- Turns a pump's liquid into a fine cone of mist at the tip of a spray nozzle.
- Datum: its own front face; depths run rearward.
- Seat: a 4.8 mm bore in the nozzle, with a 0.1 mm groove at 3.2. The bore ends at a wall at 4.9.
- A fixed post, 2.4 mm across, comes from that wall and ends flat at 1.1. The insert may use it as a cover.
- Liquid arrives through two 0.9 mm holes in the wall, 1.8 mm off the axis.
- It works at 4.3 to 6 bar and passes about 0.27 ml in a fraction of a second. Pressure must not push it out, and there is no glue.
- Liquids are water-thin, some with alcohol.
- 5 million a year.

To break up, the liquid must leave the orifice spinning. The insert is a cup whose floor meets the post at 1.1. Three tangential grooves in the floor, 0.4 mm wide and deep, lead into a swirl chamber 1.2 mm across, and the post covers them. Together they pass 0.48 mm², against 0.126 mm² in the 0.4 mm orifice, so most of the pressure is left for the orifice.

At 4.3 bar the liquid could reach 29 m/s. With a discharge coefficient of 0.4, that is 1.5 ml/s, or 0.2 s for 0.27 ml. The mist itself must be tested.

The material is acetal, which moulds such fine detail accurately. One pin forms cup, grooves and orifice, so they stay in line. The cup is 3.2 mm inside, which leaves 0.4 mm round the post, and ends 0.7 mm short of the wall to let liquid in. Outside it is 4.9 mm, a press fit, with a 0.1 mm bead for the groove.

CAD program (FreeCAD, mm):

```python
"""Insert."""

import FreeCAD as App
import Part
from FreeCAD import Vector

PRESS = 0.1  # interference of the pressed joints, on the diameter
RING = 0.1  # each pressed joint has a bead this high, which snaps into a groove as deep
INSERT_R = 2.4
ORIFICE_D = 0.4
INSERT_L, INSERT_FLOOR, INSERT_RING_Z = 4.2, 1.1, 3.2
CUP_R = 1.6
SWIRL_R = 0.6
SWIRL_W = 0.4


def bulge(r, z):
    """Points of a bead or its groove on a seat of radius r, upward."""
    return (r, z - 0.5), (r + RING, z - 0.15), (r + RING, z + 0.15), (r, z + 0.5)


seat_r = INSERT_R + PRESS / 2
profile = [(ORIFICE_D / 2, 0), (seat_r, 0), *bulge(seat_r, INSERT_RING_Z), (INSERT_R - 0.1, INSERT_L),
           (CUP_R + 0.03, INSERT_L), (CUP_R, INSERT_FLOOR), (ORIFICE_D / 2, INSERT_FLOOR)]
points = [Vector(r, 0, z) for r, z in profile]
body = Part.Face(Part.makePolygon(points + points[:1])).revolve(Vector(0, 0, 0), Vector(0, 0, 1), 360)

# swirl chamber and its three tangential grooves
bottom = Vector(0, 0, INSERT_FLOOR - SWIRL_W)
# turned so that the seam of the cylinder falls inside a groove
swirl = Part.makeCylinder(SWIRL_R, SWIRL_W, bottom).rotated(Vector(0, 0, 0), Vector(0, 0, 1), 45)
groove = Part.makeBox(SWIRL_W, CUP_R, SWIRL_W, bottom + Vector(SWIRL_R - SWIRL_W - 0.02, 0, 0))
grooves = [groove.rotated(Vector(0, 0, 0), Vector(0, 0, 1), angle) for angle in (0, 120, 240)]
swirl = swirl.multiFuse(grooves).removeSplitter()
swirl = swirl.common(Part.makeCylinder(CUP_R, SWIRL_W, bottom))

result = body.cut(swirl)
Part.show(result)
```
